Design the tilting body of a robot wrist; it holds the tool's drive. Datum: wrist centre, x to the tool, z along the tilt axis.

- It swings ±120° in a fork whose faces are at z ±98.
- Journals of 85 mm seat at z ±90. The upper one drives, through six M12 on a 58 mm circle and two 10 mm dowels at radius 32. The lower one has six M8 at radius 32 and a 38 mm hole for leads.
- The reducer sits on x 125: pilot 140 mm reaching back 13 mm, eight M8 on a 164 mm circle. Its motor, 82 mm square, reaches back to x −46 and is plugged in from behind.
- A rear cover seats at x −60: four M6 at y ±57, z ±36.
- At the end of travel a 50 mm damper presses at x 105, y ±96 with 12 kN.

Tilt torque peaks at 1,200 Nm. Weld spatter outside. 2,000 a year.

I treat it as a short box round the motor, open at front and back. Reducer and motor slide in from the front as one unit, and the plugs are reached from behind. Such a hollow needs a core, so it is sand cast in ductile iron, which also stands the blows at the stops. Four sides are then faced, and bored or drilled.

The journal faces are at z ±95, leaving 3 mm to the fork on each side. Each journal sinks 5 mm into a recess, which centres it.

The hollow is off centre. Above the motor it ends at z 58, so 32 mm of iron remain under the driving journal for blind M12 threads. Below it goes down to −74, which gives the leads room under the motor and still leaves 16 mm for M8 threads.

On both flanks a raised band, 56 mm high, runs to a pad at y ±96. It backs all but the front edge of the damper and carries its push into the front ring.

CAD program (build123d, mm):

```python
"""Tilt housing."""

import math
from bisect import bisect
from collections import namedtuple
from functools import cache
from itertools import accumulate
from build123d import *

TILT_HALF, TILT_FRONT, TILT_BACK, TILT_FLOOR = 95, 125, -60, -74
SLIP, PRESS = 0.05, 0.03  # on the diameter: the play of a sliding fit, and what a journal is oversize for its bearing
DOWEL_FIT = 0.02  # a dowel is this tight in one piece (the smallest half of it), and this free in the other
DAMPER_D = 50
THREAD = {3: (0.5, 2.5, 3.4, 6.5, 5.5, 2.5), 4: (0.7, 3.3, 4.5, 8, 7, 3), 5: (0.8, 4.2, 5.5, 10, 8.5, 4),
          6: (1, 5, 6.6, 11, 10, 5), 8: (1.25, 6.8, 9, 15, 13, 6), 10: (1.5, 8.5, 11, 18, 16, 8),
          12: (1.75, 10.2, 13.5, 20, 18, 10), 16: (2, 14, 17.5, 26, 24, 14), 20: (2.5, 17.5, 22, 33, 30, 17),
          24: (2, 22, 26, 40, 36, 19), 30: (3.5, 26.5, 33, 50, 45, 22), 36: (2, 34, 39, 58, 54, 27)}
X, Y, Z = Vector(1, 0, 0), Vector(0, 1, 0), Vector(0, 0, 1)


def facing(normal, x=0, y=0, z=0):
    """The work plane through a point that looks along a main direction."""
    return Plane((x, y, z), x_dir=Y * normal.X if normal.X else X, z_dir=normal)


def polar(r, angle):
    return r * math.cos(math.radians(angle)), r * math.sin(math.radians(angle))


def ring(r, count, start=0):
    return tuple(polar(r, start + 360 * k / count) for k in range(count))


def corners(u, v):
    return (u, v), (-u, v), (-u, -v), (u, -v)


def closed(spans):
    """A face from arcs (three points each) and single points, joined by lines."""
    edges = [Edge.make_three_point_arc(*s) for s in spans if len(s) == 3]
    edges += [Edge.make_line(a[-1], b[0]) for a, b in zip(spans, spans[1:] + spans[:1]) if (a[-1] - b[0]).length > 1e-6]
    face = Face(Wire.combine(edges)[0])
    return face if face.normal_at().Z > 0 else -face


def outline(*points, bevel=False):
    """A polygon of (u, v) or (u, v, corner radius); with bevel the third number is a chamfer."""
    spans = []
    for before, here, after in zip(points[-1:] + points[:-1], points, points[1:] + points[:1]):
        p = Vector(*here[:2])
        a, b = (Vector(*before[:2]) - p).normalized(), (Vector(*after[:2]) - p).normalized()
        half = math.radians(a.get_angle(b)) / 2
        if len(here) == 2:
            spans.append([p])
        elif bevel:
            spans += [[p + a * here[2]], [p + b * here[2]]]
        else:
            leg, rise = here[2] / math.tan(half), here[2] / math.sin(half) - here[2]
            spans.append([p + a * leg, p + (a + b).normalized() * rise, p + b * leg])
    return closed(spans)


def oblong(u0, u1, v0, v1, r):
    return outline((u0, v0, r), (u1, v0, r), (u1, v1, r), (u0, v1, r))


def disc(r, u=0, v=0):
    return Pos(u, v) * Face(Wire.make_circle(r))


def pad(plane, face, height, draft=0, edge=0):
    """An extrusion from the plane, with draft, and its far edge rounded."""
    with BuildPart() as lump:
        extrude(plane * face, amount=height, dir=plane.z_dir)
        if draft:
            walls = [f for f in lump.faces() if abs(f.normal_at().dot(plane.z_dir)) < 0.01]
            add(lump.solid().draft(walls, plane, draft), mode=Mode.REPLACE)
        if edge:
            fillet(lump.faces().sort_by(Axis(plane.origin, plane.z_dir))[-1].edges(), edge)
    return lump.part


def parted(plane, face, up, down=None, draft=1.5, edge=0):
    """An extrusion to both sides of a parting plane, with draft each way."""
    with BuildPart() as lump:
        add(pad(plane, face, up, draft, edge))
        add(pad(plane, face, down or up, draft, edge).mirror(plane))
    return lump.part


def turned(*profile):
    """A body of revolution about z from (r, z) or (r, z, chamfer)."""
    with BuildPart() as lump:
        revolve(Plane.XZ * outline(*profile, bevel=True), Axis.Z)
    return lump.part


def domed(*profile):
    """A body of revolution about z from (r, z) or (r, z, corner radius)."""
    with BuildPart() as lump:
        revolve(Plane.XZ * outline(*profile), Axis.Z)
    return lump.part


def both_sides(shape):
    return [shape, shape.mirror(Plane.XZ)]


def cross_section(x, half, low, high, fullness):
    """A rounded section across x, parted at z = 0 with draft; fullness 2 is an ellipse, 6 nearly square."""
    edges, power = [], 2 / fullness
    for top in (high, low):
        lean = math.tan(math.radians(1.5)) * abs(top)
        turns = [k * math.pi / 400 for k in range(401)]
        rise = [math.sin(t) ** power if 0 < k < 400 else 0 for k, t in enumerate(turns)]
        fine = [Vector(x, (half - lean * r) * math.copysign(abs(math.cos(t)) ** power, math.cos(t)), top * r) for t, r in zip(turns, rise)]
        run = [0, *accumulate((b - a).length for a, b in zip(fine, fine[1:]))]
        spots = [(bisect(run, run[-1] * k / 12) - 1, run[-1] * k / 12) for k in range(1, 12)]
        points = [fine[i] + (fine[i + 1] - fine[i]) * ((s - run[i]) / (run[i + 1] - run[i])) for i, s in spots]
        ways = [Vector(0, -lean, way * top).normalized() * (run[-1] / 12) for way in (1, -1)]
        edges.append(Edge.make_spline([fine[0], *points, fine[-1]], ways, parameters=list(range(13)), scale=False))
    return Wire(edges)


def flowing(rows):
    """A smooth body along x through evenly spaced rows of (x, half width, bottom, top, fullness)."""
    return Solid.make_loft([cross_section(*row) for row in rows])


def tapering(plane, *levels):
    """A ruled body through (height, face) over a plane."""
    return Solid.make_loft([(plane.offset(h) * face).outer_wire() for h, face in levels], ruled=True)


Screws = namedtuple("Screws", "size length grip plane points")
Holes = namedtuple("Holes", "plane points d depth tap thread sunk_d sunk reamed through pointed", defaults=(0, 0, 0, 0, False, False, False))
Bore = namedtuple("Bore", "plane d depth lead close", defaults=(1, False))
Faced = namedtuple("Faced", "plane d", defaults=(0,))  # all that lies in the plane, or within d of its origin
Groove = namedtuple("Groove", "plane d width")  # in a bore, rising from the plane
Dowels = namedtuple("Dowels", "d length proud plane points")  # the plane is the face that they stand out of


def threads(plane, points, size, length, through=False):
    pitch, drill = THREAD[size][:2]
    return Holes(plane, points, drill, length if through else math.ceil(length + 2 * pitch), size, length, through=through)


def tapped(screws, through=0, plane=None):
    """The tapped holes that the screws go into: blind, or through a wall of that thickness."""
    length = through or math.ceil(screws.length - screws.grip + 1.5 * THREAD[screws.size][0])
    return threads(plane or screws.plane.offset(-screws.grip), screws.points, screws.size, length, bool(through))


def reamed(plane, d, depth, through=False, points=((0, 0),)):
    return Holes(plane, points, d, depth, reamed=True, through=through, pointed=not through)


def dowel_seats(dowels):
    return reamed(dowels.plane, dowels.d - (DOWEL_FIT if dowels.d > 6 else DOWEL_FIT / 2), dowels.length - dowels.proud, points=dowels.points)


def sync_mark(plane):
    """One of two dots that face each other across a joint when its axis is at zero"""
    return Holes(plane, ((0, 0),), 3, 1, pointed=True)


def machine(features):
    """Cuts the bores and holes out of the part that is being built."""
    cutters = []
    for f in features:
        if isinstance(f, Bore):
            mouth = [(f.d / 2, -f.lead), (f.d / 2 + f.lead, 0)] if f.lead else [(f.d / 2, 0)]
            cutters.append(f.plane * turned((0, -f.depth), (f.d / 2, -f.depth), *mouth, (0, 0)))
        elif isinstance(f, Groove):
            cutters.append(pad(f.plane, disc(f.d / 2), f.width))
        elif isinstance(f, Holes):
            steps = [(f.sunk_d, f.sunk, 0), (f.tap, 0, -f.thread), (f.d, -f.thread, -f.depth)]
            wall = [(d / 2, z) for d, top, bottom in steps if top > bottom for z in (top, bottom)]
            cutter = turned((0, wall[0][1]), *wall, (0, -f.depth - 0.3 * f.d * f.pointed))
            cutters += [f.plane.location * Pos(*point) * cutter for point in f.points]
    if cutters:
        add(cutters, mode=Mode.SUBTRACT)


SIDES = (-1, 1)


def from_behind(x, u=0, v=0):
    """A plane across x that looks backward; u runs toward -y."""
    return facing(-X, x, -u, v)


BEND_GEAR_Z = 135
TRUNNION_D = 85
TRUNNION_END = 90
TILT_PAD, NOSE_HALF = (105, 96), 28
BEND_GEAR_SCREWS = Screws(12, 70, BEND_GEAR_Z + 5 - TRUNNION_END, facing(Z, z=5), ring(29, 6))
BEND_GEAR_DOWELS = Dowels(10, 30, 14, facing(Z, z=TRUNNION_END), ring(32, 2, 90))
TRUNNION_SCREWS = Screws(8, 50, 38, facing(Z, z=TRUNNION_END + 38), ring(32, 6, 30))
TILT_ROWS = ((TILT_BACK, 68, -90, 84, 4.5), (-8, 72, -90, 86, 4), (44, 80, -90, 88, 2.8), (96, 90, -90, 90, 2))
TURN_PILOT = 140
TURN_REDUCER_SCREWS = Screws(8, 30, 16, facing(X, TILT_FRONT + 16), ring(82, 8, 22.5))
MOTOR_COVER_SCREWS = Screws(6, 20, 10, from_behind(TILT_BACK - 10), corners(57, 36))
TILT_HOUSING_CUTS = [*(Faced(facing(Z * side, z=side * TILT_HALF)) for side in SIDES),
                     *(Bore(facing(Z * side, z=side * TILT_HALF), TRUNNION_D + PRESS + SLIP, TILT_HALF - TRUNNION_END) for side in SIDES),
                     tapped(BEND_GEAR_SCREWS, plane=facing(Z, z=TRUNNION_END)), tapped(TRUNNION_SCREWS, 16, facing(-Z, z=-TRUNNION_END)),
                     Faced(facing(X, TILT_FRONT)), Bore(facing(X, TILT_FRONT), TURN_PILOT, 16), tapped(TURN_REDUCER_SCREWS),
                     Faced(from_behind(TILT_BACK)), tapped(MOTOR_COVER_SCREWS), dowel_seats(BEND_GEAR_DOWELS), sync_mark(facing(-Z, TILT_FRONT - 7, 0, -94))]


@cache
def tilt_housing_skin():
    with BuildPart() as housing:
        add(flowing(TILT_ROWS))
        add(Plane.YZ * domed((0, 84), (84, 84), (94, 96, 5), (94, TILT_FRONT), (0, TILT_FRONT)))
        add(parted(Plane.XY, disc(56), TILT_HALF))
        # On each side a raised band runs up to the pad that meets the damper
        band = outline((TILT_BACK + 4, 60), (TILT_FRONT, 60), (TILT_FRONT, TILT_PAD[1]), (TILT_PAD[0] - DAMPER_D / 2, TILT_PAD[1], 20), (TILT_BACK + 4, 70))
        add(both_sides(parted(Plane.XY, band, NOSE_HALF, draft=1)))
        add(both_sides(parted(Plane.XY, outline((-20, 60), (80, 60), (80, 94), (0, 90, 10)), 5, draft=3)))  # with a rib along it
    return housing.part


@cache
def tilt_housing_rooms():
    with BuildPart() as room:
        add(tapering(Plane.YZ, (TILT_BACK - 5, oblong(-48, 48, TILT_FLOOR, 58, 14)), (40, oblong(-50, 50, TILT_FLOOR, 58, 14)), (112, oblong(-54, 54, -56, 56, 30))))
        add(pad(facing(-Z, z=-60), disc(19), 40))
    return room.part


with BuildPart() as housing:
    add(tilt_housing_skin())
    add(tilt_housing_rooms(), mode=Mode.SUBTRACT)
    machine(TILT_HOUSING_CUTS)

result = housing.part
```
